Five leads, each 1.3 mm thick, leave a small motor through its rear cap and must be protected from the metal edge and from being pulled off their circuit board. They stand in a straight row at 2.2 mm pitch, 13.6 mm from the motor's axis. From the cap's inner floor, the board lies 8.9 mm forward and the cap's outer face 2 mm rearward; the cap has a notch open to its rim, 12.0 mm wide at the outer face and 12.2 mm at the floor, whose inner edge is about 12 mm from the axis. The surrounding tube has a 33.5 mm bore as far as 6.5 mm forward of the floor, and a 33 mm bore from there past the board. The cap is slid on last, over leads that already carry their plug. Indoor use, 20,000 a year.

Since the cap comes last, the grommet is held by being shut in. Its foot stands on the board and fills the 8.9 mm up to the cap's floor. There it is 0.8 mm deeper toward the axis than the neck, and that ledge catches under the floor when someone pulls the leads.

The neck is 12.4 mm wide, so the notch squeezes it by about 0.2 mm a side at the outer face. It stands 1.5 mm out of the cap, to keep the leads off the edge, and a 0.5 mm chamfer at its top guides the notch on. Its outer side and the foot's follow the tube's 33.5 mm bore. The 33 mm bore squeezes the last 2.4 mm of the foot, next to the board, by 0.25 mm, which the rubber takes.

Five holes of 1.2 mm grip the 1.3 mm leads and keep them in line with their holes in the board while they are soldered.

NBR gives the squeeze and resists grease. The piece is pressed in a mould that parts at the foot, with five pins for the holes.

The part in CadQuery (millimetres):

```python
"""Grommet. Holds the five leads in a row over their holes; it stands on the board, and the cap shuts it in. z = 0 is the cap's floor."""

import cadquery as cq

BODY_D = 36
FLANGE_L, RING_L, ADAPTER_L = 8.5, 28.5, 6.5
SHIELD_RIM, TUBE_L, CAP_RIM = 2, 46, 2
RING_AT = FLANGE_L
ADAPTER_AT = RING_AT + RING_L
SHIELD_AT = ADAPTER_AT + ADAPTER_L
TUBE_AT = SHIELD_AT + SHIELD_RIM
CAP_AT = TUBE_AT + TUBE_L
TUBE_BORE = 33.5
STACK_END = 75.5
POST_H = 5.5
BOARD_T = 1.6
BOARD_AT = STACK_END + POST_H
LEADS = 5
LEAD_PITCH = 2.2
LEAD_ROW = -13.6
LEAD_SPOTS = [((k - (LEADS - 1) / 2) * LEAD_PITCH, LEAD_ROW) for k in range(LEADS)]
GROMMET_WALL, GROMMET_R, GRIP_D = 1.8, 1.2, 1.2  # from a lead's middle to its faces; its corners; its holes squeeze the leads
GROMMET_W = (LEADS - 1) * LEAD_PITCH + 2 * GROMMET_WALL
GROMMET_FOOT = CAP_AT - BOARD_AT - BOARD_T
GROMMET_PROUD = 1.5
LEDGE, GROMMET_EDGE = 0.8, 0.5  # under the cap's floor; the lead-in at its top


def lead_block(ledge, z, height):
    """The grommet's outline round the row of leads, cut off at the tube's bore."""
    notch = (
        cq.Workplane("XY")
        .box(GROMMET_W, BODY_D / 3, height, centered=(True, False, False))
        .edges("|Z")
        .fillet(GROMMET_R)
        .translate((0, LEAD_ROW + GROMMET_WALL + ledge - BODY_D / 3, z))
    )
    bore = cq.Workplane("XY", origin=(0, 0, z)).circle(TUBE_BORE / 2).extrude(height)
    return notch.intersect(bore)


neck = lead_block(0, 0, CAP_RIM + GROMMET_PROUD).faces(">Z").edges().chamfer(GROMMET_EDGE)
foot = lead_block(LEDGE, -GROMMET_FOOT, GROMMET_FOOT)

result = (
    neck.union(foot)
    .copyWorkplane(cq.Workplane("XY", origin=(0, 0, CAP_RIM + GROMMET_PROUD)))
    .pushPoints(LEAD_SPOTS)
    .hole(GRIP_D)
)
```
